The cables of a palletizing robot rise through its hollow waist and twist by 180° each way, so their upper clamp must be held high above the turret, within 30 mm of the turning axis, to give them a long run. Taking that axis and the turret's top flat as datum, there are two M6 threads in the flat, 96 and 124 mm ahead and 22 mm to the right, while a motor's side stands 80 mm to the right; the clamp needs a vertical face 265 mm up, with two M6 screws 56 mm apart on a level line, and holds the cables 24 mm off that face. Allow 100 N in any direction at the clamp, and nothing may cut the cables; 300 a year.

The threads are 110 mm ahead of the axis, so the bracket has to rise there and then reach back. I cut it as one flat blank: a 50 mm wide upright with a 40 mm deep arm at the top, and a foot turned out by a single bend.

The upright's back stands 56 mm to the right of the axis, 24 mm clear of the motor. Its front face is at 50, which puts the cables 26 mm from the axis.

100 N at 265 mm bends the foot of the upright with 26.5 N m. In 6 mm sheet that is 88 MPa. In 3 mm it would be 353, beyond the yield of S235. Six millimetres also gives the clamp's M6 screws six turns of thread, so no nuts are needed behind.

The piece is laser-cut, bent, and tumbled to take the edges off. Powder coat keeps rust away.

CAD program (build123d, mm):

```python
"""Cable tongue. Holds the harness high over the hollow waist, so that a long straight run takes the twist.

The origin lies on the turret's flat, 110 ahead of the turning axis and 56 to its right, in the plane of the upright's back.
X runs to the robot's left, Y to its back and Z up, so AHEAD below is the robot's left, and LEFT its back.
"""

from collections import namedtuple
from math import asin, degrees, radians, tan
from build123d import *

TONGUE_T, TONGUE_W, TONGUE_REACH, TONGUE_HOLES = 6, 50, 110, [(34, -14), (34, 14)]
CLAMP_AT = 265
CLAMP_HOLES = [(0, -28), (0, 28)]
PITCHES = {3: 0.5, 4: 0.7, 5: 0.8, 6: 1, 8: 1.25, 10: 1.5, 12: 1.75, 16: 2, 20: 2.5}
CLEARANCE = {3: 3.4, 4: 4.5, 5: 5.5, 6: 6.6, 8: 9, 10: 11, 12: 13.5, 16: 17.5, 20: 22}
HEADS = {3: (5.5, 2.5), 4: (7, 3), 5: (8.5, 4), 6: (10, 5), 8: (13, 6), 10: (16, 8), 12: (18, 10), 16: (24, 14), 20: (30, 17)}  # ISO 4762: head, key
UP = (0, 0, 1)
LEFT = (0, 1, 0)
AHEAD = (1, 0, 0)
BACK = (-1, 0, 0)
CUT = Mode.SUBTRACT
HERE = Location()
MIDDLE = (0, 0)
Eye = namedtuple("Eye", "x y r")
Holes = namedtuple("Holes", "at spots d deep tap thread sink sink_d reamed countersink under", defaults=[0] * 7)  # at: the face, its Z pointing out of the metal


def facing(point, way, x=None):
    return Plane(origin=point, x_dir=x or (LEFT if way in (AHEAD, BACK) else AHEAD), z_dir=way).location


def at_z(centre, z, way=UP):
    return facing((centre[0], centre[1], z), way)


def tapped(at, spots, m, thread, through=False, fine=0):
    pitch = fine or PITCHES[m]
    return Holes(at, spots, m - pitch, thread + (0 if through else 3 * pitch), m, thread)


def clear(at, spots, m, deep, sink=0):
    return Holes(at, spots, CLEARANCE[m], deep, 0, 0, sink, HEADS[m][0] + (1 if m < 10 else 2))


def corners(nodes):
    """An anticlockwise path round Eyes and through corners (x, y, radius): where each bend starts and ends, its way in, and its signed radius."""
    centres, radii = [Vector(n[0], n[1]) for n in nodes], [n.r if isinstance(n, Eye) else 0 for n in nodes]
    ways = []
    for k in range(len(nodes)):
        span = centres[(k + 1) % len(nodes)] - centres[k]
        ways.append(span.normalized().rotate(Axis.Z, degrees(asin((radii[k] - radii[(k + 1) % len(nodes)]) / span.length))))
    bends = []
    for k, (node, centre) in enumerate(zip(nodes, centres)):
        into, out, r = ways[k - 1], ways[k], node[2] if len(node) > 2 else 0
        if isinstance(node, Eye):
            bends.append((centre + Vector(into.Y, -into.X) * r, centre + Vector(out.Y, -out.X) * r, into, r))
        else:
            back = r * tan(radians(into.get_angle(out)) / 2)
            bends.append((centre - into * back, centre + out * back, into, r if into.cross(out).Z > 0 else -r))
    return bends


def outline(nodes, at=HERE):
    bends = corners(nodes)
    with BuildSketch(Plane(at)) as sketch:
        with BuildLine():
            for k, (start, end, way, r) in enumerate(bends):
                Line(bends[k - 1][1], start)
                if r:
                    TangentArc(start, end, tangent=way)
        make_face()
    return sketch.sketch


def half_section(profile, at=HERE):
    """The sketch (r, z) of something round about the Z of at."""
    return outline(profile, at * Plane.XZ.location)


def spin(profile, at=HERE, mode=Mode.ADD):
    revolve(half_section(profile, at), Axis(at), mode=mode)


def prism(nodes, high, at=HERE, mode=Mode.ADD):
    extrude(outline(nodes, at), high, dir=Plane(at).z_dir, mode=mode)


def folded(path, t, r):
    """The section of a sheet of thickness t that lies left of a path with square bends of inside radius r."""
    ways = [(Vector(*b) - Vector(*a)).normalized() for a, b in zip(path, path[1:])]
    near, far = [], []
    for k, p in enumerate(path):
        into, out = ways[max(k - 1, 0)], ways[min(k, len(ways) - 1)]
        turn = round(into.cross(out).Z)
        shift = (into + out if turn else into).rotate(Axis.Z, 90) * t
        near.append((*p, {0: 0, 1: r + t, -1: r}[turn]))
        far.append((p[0] + shift.X, p[1] + shift.Y, {0: 0, 1: r, -1: r + t}[turn]))
    return near + far[::-1]


def turned(profile):
    with BuildPart() as piece:
        spin(profile)
    return piece.part


def drill(*tables):
    holes = []
    for h in tables:
        profile = [(0, -h.deep), (h.d / 2, -h.deep)]
        d, deep = (h.tap, h.thread) if h.tap else (round(h.d) - h.under, h.reamed)
        if h.deep > deep > 0:
            profile = [(0, -h.deep - 0.3 * h.d), (h.d / 2, -h.deep), (h.d / 2, -deep), (d / 2, -deep)]
        elif deep:
            profile = [(0, -deep), (d / 2, -deep)]
        elif h.sink:
            profile += [(h.d / 2, -h.sink), (h.sink_d / 2, -h.sink)]
        elif h.countersink:
            profile += [(h.d / 2, (h.d - h.countersink) / 2)]
        hole = turned(profile + [(h.countersink / 2 or profile[-1][0], 0), (0, 0)])
        holes += [h.at * Pos(*spot) * hole for spot in h.spots]
    add(holes, mode=CUT)


TONGUE_FOOT, TONGUE_FIXING = 46, clear(at_z(MIDDLE, TONGUE_T), TONGUE_HOLES, 6, TONGUE_T)
TONGUE_HEAD = [(TONGUE_W / 2, CLAMP_AT - 22, 20), (TONGUE_REACH + 40, CLAMP_AT - 22, 8), (TONGUE_REACH + 40, CLAMP_AT + 18, 8), (-TONGUE_W / 2, CLAMP_AT + 18, 30)]
TONGUE_FACE = facing((TONGUE_T, TONGUE_REACH, CLAMP_AT), AHEAD, UP)
TONGUE_TAPPED = tapped(TONGUE_FACE, CLAMP_HOLES, 6, TONGUE_T, True)

with BuildPart() as tongue:
    extrude(outline(folded([(0, TONGUE_FOOT), (0, 0), (TONGUE_FOOT, 0)], TONGUE_T, TONGUE_T), Plane.XZ.location), TONGUE_W / 2, both=True)
    prism([(-TONGUE_W / 2, TONGUE_FOOT), (TONGUE_W / 2, TONGUE_FOOT), *TONGUE_HEAD], TONGUE_T, Plane.YZ.location)
    drill(TONGUE_FIXING, TONGUE_TAPPED)

result = tongue.part
```
